- Holds a small motor and a rotor shaft side by side, so that their gears mesh, inside a toy quadcopter's arm.
- Datum: rotor axis at the carrier's underside; x outward, z up; mm.
- Motor: can 7 diameter, axis at x −6.9, front face at z 8, pushed in from below. It is also clamped endwise by the arm.
- Shaft: 1.5 diameter, in two flanged bushes 3×2, flange 4×0.4, one from each end.
- Arm: a flat deck at z 8 above, with a 4.1 hole on the rotor's axis that takes and locates the upper bush's flange, and a 4 hole on the motor's axis for the pinion; two 1.4 posts below at (−2.4, ±2.5). The side walls come within 4.35 of the motor's axis.
- Gears: module 0.3, 9 and 37 teeth, 0.1 backlash; up to 1 N between the teeth, and up to 9,500 rpm at the rotor.
- Stored in damp garages.
- 400,000 a year.

The teeth have only 0.1 mm of backlash, so the 6.9 mm between the axes matters most. Both seats are therefore in one moulding, where the tool sets the distance. Acetal suits it because it hardly swells in damp air, as nylon would.

The piece fills the 8 mm up to the deck, which puts the bushes' middles 6 mm apart. Its outline is two rounds joined by tangents, which also covers both posts.

The walls leave 0.85 mm round the can, so I make the ring 0.75 mm thick. Its bore is 6.92 mm: the can stretches it by 1.2 %, about 30 MPa. That grip will relax with time, and the arm's endwise clamp then keeps the motor in place.

The bushes press into 2.92 mm seats, 2 mm deep. Between them the bore narrows to 2.4 mm, well clear of the shaft. The motor's entry and both bush seats have lead-ins for assembly.

CAD program (FreeCAD, mm):

```python
"""Drive carrier."""

import FreeCAD as App
import Part
from FreeCAD import Vector
from math import acos, cos, degrees, radians, sin, tan

WALL = 1
LEAST_DRAFT = 0.6
SEAT_TIGHT = 0.08
MODULE = 0.3
PINION_TEETH, GEAR_TEETH = 9, 37
MOTOR_OFFSET = MODULE * (PINION_TEETH + GEAR_TEETH) / 2
MOTOR_D = 7
MOTOR_Z = 19.5
BUSH_D = 3
BUSH_L = 2
CARRIER_Z, CARRIER_TOP, CARRIER_WALL = 11.5, MOTOR_Z, 0.75


def polar(radius, angle, x, z):
    return Vector(x + radius * cos(radians(angle)), radius * sin(radians(angle)), z)


def outline(big, small, turn, z):
    """A level wire around the motor and the bush, with tangent sides."""
    a = polar(big, turn, -MOTOR_OFFSET, z)
    b = polar(big, -turn, -MOTOR_OFFSET, z)
    c = polar(small, -turn, 0, z)
    d = polar(small, turn, 0, z)
    return Part.Wire([
        Part.Arc(a, Vector(-MOTOR_OFFSET - big, 0, z), b).toShape(),
        Part.LineSegment(b, c).toShape(),
        Part.Arc(c, Vector(small, 0, z), d).toShape(),
        Part.LineSegment(d, a).toShape(),
    ])


height, big, small = CARRIER_TOP - CARRIER_Z, MOTOR_D / 2 + CARRIER_WALL, BUSH_D / 2 + WALL
turn = degrees(acos((big - small) / MOTOR_OFFSET))
inset = height * tan(radians(LEAST_DRAFT))
carrier = Part.makeLoft([
    outline(big, small, turn, 0),
    outline(big - inset, small - inset, turn, height),
], True, True)

motor = Vector(-MOTOR_OFFSET, 0, 0)
cuts = [
    Part.makeCylinder((MOTOR_D - SEAT_TIGHT) / 2, height, motor),
    Part.makeCone(MOTOR_D / 2 + 0.15, MOTOR_D / 2 - 0.1, 0.6, motor),
    Part.makeCylinder(BUSH_D / 2 - 0.3, height),
]
mouth = (BUSH_D + 0.25) / 2
for z, way in ((0, 1), (height, -1)):
    spot, direction = Vector(0, 0, z), Vector(0, 0, way)
    cuts.append(Part.makeCylinder((BUSH_D - SEAT_TIGHT) / 2, BUSH_L, spot, direction))
    cuts.append(Part.makeCone(mouth, mouth - 0.3 * tan(radians(30)), 0.3, spot, direction))
for tool in cuts:
    carrier = carrier.cut(tool)

result = carrier.removeSplitter()
Part.show(result)
```
